A small camera on a racing quadcopter hangs between two upright plates and is tilted by hand. Design the plate; one drawing should serve left and right.

Datum: the camera's pivot, x aft, y up, in mm.

- The plate stands between two decks whose inner faces lie at y ±17.5. The upper deck is 1.5 thick, the lower 2. Both have slots 1.7 wide and 4.2 long, centred at x -15.5 and 15.
- Posts of 5 mm diameter stand at x -21 and 20.5, in line with the plate.
- An M2 screw clamps the plate against a 7 mm round face on the camera's side, and that friction holds the tilt. The pivot should also be movable by 5 mm fore or aft.
- Camera about 15 g, so 1 N at seven times gravity, shared by two plates.
- Low cost, low weight, damp air. 4,000 a year.

Half a newton asks little strength, so the plate is 1.5 mm phenolic laminate, routed from sheet; that thickness also drops into the 1.7 mm slots. It needs no screws of its own, because the decks trap it.

The body is 35 mm high, so its shoulders meet both decks, and 36.1 mm long, which leaves 0.2 mm to each post. Four tabs, 4 mm wide, enter the slots. They stand out 1.4 mm at the top and 1.9 mm at the bottom, 0.1 mm short of the decks' outer faces, so nothing protrudes. Small reliefs at the tabs' roots clear the radius that a cutter leaves, and let the shoulders seat.

Three 2.2 mm holes, 5 mm apart, give the pivot its three places. Top and bottom edges have a shallow recess between the tabs.

CAD program (CadQuery, mm):

```python
"""Side plate. Drawn flat about the camera's pivot: x runs aft, y up."""

import cadquery as cq

M2_CLEAR = 2.2
DECK_T = 2
TOP_T = 1.5
SIDE_T = 1.5
POST_D = 5
POST_H = 35
FRONT_POST_Y = -67.5
MID_POST_Y = -26
TAB_W = 4
TAB_YS = (-62, -31.5)
RELIEF_D = 1.1
PIVOT_Y = -46.5
PIVOT_STEP = 5


def rounded_rects(points, width, height, r):
    """Plates with rounded corners, centred on the points."""
    return cq.Workplane("XY").pushPoints(points).rect(width, height).extrude(SIDE_T).edges("|Z").fillet(r)


front, rear = FRONT_POST_Y + POST_D / 2 + 0.2 - PIVOT_Y, MID_POST_Y - POST_D / 2 - 0.2 - PIVOT_Y
tabs = [y - PIVOT_Y for y in TAB_YS]

plate = cq.Workplane("XY").center((front + rear) / 2, 0).rect(rear - front, POST_H).extrude(SIDE_T)
plate = cq.Workplane("XY").newObject(plate.vals())
for way, tab_h in ((1, TOP_T), (-1, DECK_T)):
    edge = way * POST_H / 2
    plate = plate.union(rounded_rects([(x, edge) for x in tabs], TAB_W, 2 * tab_h - 0.2, 0.4))
    plate = (
        plate.pushPoints([(x + s * (TAB_W + RELIEF_D) / 2, edge) for x, s in zip(tabs, (1, -1))])
        .circle(RELIEF_D / 2)
        .cutThruAll()  # so that the shoulders seat
    )
    plate = plate.cut(
        rounded_rects([(x + s * (TAB_W / 2 + 1), edge) for x, s in zip(tabs, (-1, 1))], 2, 1.6, RELIEF_D / 2)
    )
    scallop = (
        cq.Workplane("XY")
        .polyline([(-11, edge + way), (-6.5, edge - way * 2.5), (6.5, edge - way * 2.5), (11, edge + way)])
        .close()
        .extrude(SIDE_T)
        .edges("|Z")
        .edges("<Y" if way > 0 else ">Y")
        .fillet(3)
    )
    plate = plate.cut(scallop)

result = plate.rarray(PIVOT_STEP, 1, 3, 1).circle(M2_CLEAR / 2).cutThruAll()
```
